This is the ring that joins a vacuum pump to the valve above it. Take everything from its top face and axis.

The valve has an ISO-F 500 flange: 610 outside, 501 bore, 16 bolts M12 on 580, straddling the middle plane. A 530 x 7 O-ring seals between the two faces. Below, the ring meets the pump's conical body, 512 outside and 502 inside; the body's height can follow yours.

Two 10 mm water tubes leave the vacuum horizontally through the back of the rim, 22 either side of the middle plane and 13.9 below the face. Each is sealed by a 10 x 2 O-ring, shut in by a hollow M16 x 1.5 follower whose 14 mm nose ends 287 from the axis.

The atmosphere pulls the joint together with 22 kN. The inside sees silicone oil vapour. We build 200 pumps a year, with one ring each.

The two tube seals set the thickness. An M16 thread centred 13.9 below the face reaches down to 21.9, so the standard 20 mm would be cut open. At 25 mm there is 3.1 left under the thread, and 3.1 between the 11 mm tube hole and the groove above it.

The groove is 5.25 deep and 9.1 wide, which squeezes the 7 mm cord by a quarter when the faces touch. Each tube seal sits in a 13 mm pocket, 3 deep. The 1.5 mm left round the tube squeezes its 2 mm cord by a quarter too, and the pocket's shoulder stops the follower.

A forged ring of S235 welds readily to the body and wastes less than cutting from plate. It is turned on a vertical lathe, then drilled with sixteen 14 mm holes and the two stepped bores.

The model, in OpenSCAD:

```openscad
// Inlet flange. z = 0 is its underside, so the top face is at z = 25; the back is towards +y.

$fn = 96;
FN_LARGE = 360;  // for the flange's own circles
eps = 0.01;

TOP = 1188;
NECK_Z = 1163;
BRAZE_GAP = 0.1;

INLET_D = 610;
INLET_BORE = 501;
INLET_T = TOP - NECK_Z;
INLET_CIRCLE = 580;
INLET_HOLES = 16;
INLET_HOLE = 14;
INLET_RING = [530, 7];  // bore, cord

GROOVE_WIDE = 1.3;  // in cords
GROOVE_DEEP = 0.75;
TAP_LEAD = 2.5;
COLD_T = 3;
COLD_Z = 1161;
COOLER_T = 5;
LOOP_D = 10;
LOOP_R = 22;
LOOP_Z = COLD_Z + COLD_T + COOLER_T + BRAZE_GAP + LOOP_D / 2;
LOOP_HOLE = 11;
SEAL_D = 13;
SEAL_L = 3;
FOLLOWER = [16, 1.5];  // thread diameter, pitch
FOLLOWER_Y = 287;

// An O-ring's face groove, cut down from z = 0.
module groove(ring) {
    bore = ring[0];
    cord = ring[1];
    depth = GROOVE_DEEP * cord;
    translate([0, 0, -depth])
        linear_extrude(depth + eps)
            difference() {
                circle(bore / 2 + GROOVE_WIDE * cord, $fn = FN_LARGE);
                circle(bore / 2, $fn = FN_LARGE);
            }
}

module flange(d, bore, t, circle, holes, hole, ring) {
    difference() {
        linear_extrude(t)
            difference() {
                circle(d / 2, $fn = FN_LARGE);
                circle(bore / 2, $fn = FN_LARGE);
                for (i = [0 : holes - 1])
                    rotate((i + 0.5) * 360 / holes)
                        translate([circle / 2, 0])
                            circle(hole / 2);
            }
        translate([0, 0, t])
            groove(ring);
    }
}

// Stepped hole for a loop's tube, its seal and the threaded follower, along +z.
module feedthrough() {
    for (step = [
        [LOOP_HOLE, -50],
        [SEAL_D, -SEAL_L],
        [FOLLOWER[0] - FOLLOWER[1], 0],
        [FOLLOWER[0], TAP_LEAD]
    ])
        translate([0, 0, step[1]])
            cylinder(d = step[0], h = 80);
}

difference() {
    flange(INLET_D, INLET_BORE, INLET_T, INLET_CIRCLE, INLET_HOLES, INLET_HOLE, INLET_RING);
    for (x = [LOOP_R, -LOOP_R])
        translate([x, FOLLOWER_Y, LOOP_Z - NECK_Z])
            rotate([-90, 0, 0])
                feedthrough();
}
```
